On each side of a tray conveyor a guide bar steers the trays, and this part carries it from the side rail. Measured from the conveyor's middle, the rail's slot runs at 240 mm and takes two M6 screws 120 mm apart, on spacers 11 mm high. The guide bar has three M6 screws at 60 mm pitch on a line at 184 mm. It must be adjustable by 15 mm outward and 10 mm inward. Rubber slat ends run 2 mm below the spacers' tops; the rigid slats end at 165 mm, and the part may not cover them in its normal place. Trays push the guide sideways with up to 150 N. The two sides mirror each other, and 24 are needed a year.

A flat plate 200 x 120 x 10 mm does this. It is laser-cut from 6061, since the outline and the long slots come in one cut.

The inner edge lies at 176 mm, 11 mm outside the rigid slats, and still leaves 5 mm of metal beside the guide's threads. The 10 mm thickness gives those M6 threads 10 mm of length without inserts.

Two slots 7.5 mm wide run across the conveyor. They let the plate move 18 mm outward, more than asked, and 10 mm inward, as asked. The plate has room for slots out to 284 mm, but they would let it go 44 mm inward, and that is too much: past 11 mm the plate covers the rigid slats, and a finger that a slat brings along can be caught under its edge. So the centres of the slots' outer ends lie at 250 mm; with the screws' play in the slots the edge stops at 165.25 mm, still outside the rigid slats. Two screws at 6 kN each and a friction of 0.15 hold 1,800 N against the 150 N push.

The threads go right through and both faces are plain, so the same plate, turned over, serves the other side.

CAD program (FreeCAD, mm):

```python
"""Guide plate."""

import FreeCAD as App
import Part
from FreeCAD import Vector

DECK_T = 10
GUIDE_PLATE_XS, GUIDE_PLATE_YS, GUIDE_SLOT_XS, GUIDE_SLOT_YS = (-60, 140), (176, 296), (-20, 100), (222, 250)  # only the rubber ends of the slats pass under it, even where the slots stop it inward
GUIDE_SCREW_XS = (-40, 20, 80)
GUIDE_SCREW_Y = 184


def rectangle(xs, ys, t, r):
    plate = Part.makeBox(xs[1] - xs[0], ys[1] - ys[0], t, Vector(xs[0], ys[0], 0))
    corners = [e for e in plate.Edges if e.BoundBox.ZLength > t / 2]
    return plate.makeFillet(r, corners)


def slot(x, ys, width, t):
    r = width / 2
    y0, y1 = ys
    a, b = Vector(x + r, y0, 0), Vector(x + r, y1, 0)
    c, d = Vector(x - r, y1, 0), Vector(x - r, y0, 0)
    outline = Part.Wire([
        Part.LineSegment(a, b).toShape(),
        Part.Arc(b, Vector(x, y1 + r, 0), c).toShape(),
        Part.LineSegment(c, d).toShape(),
        Part.Arc(d, Vector(x, y0 - r, 0), a).toShape(),
    ])
    return Part.Face(outline).extrude(Vector(0, 0, t))


GUIDE_PLATE_HOLES = [Part.makeCylinder(6 / 2, DECK_T, Vector(x, GUIDE_SCREW_Y, 0)) for x in GUIDE_SCREW_XS]  # tapped

part = rectangle(GUIDE_PLATE_XS, GUIDE_PLATE_YS, DECK_T, 2)
part = part.cut([slot(x, GUIDE_SLOT_YS, 7.5, DECK_T) for x in GUIDE_SLOT_XS])
part = part.cut(GUIDE_PLATE_HOLES)

result = part
Part.show(result)
```
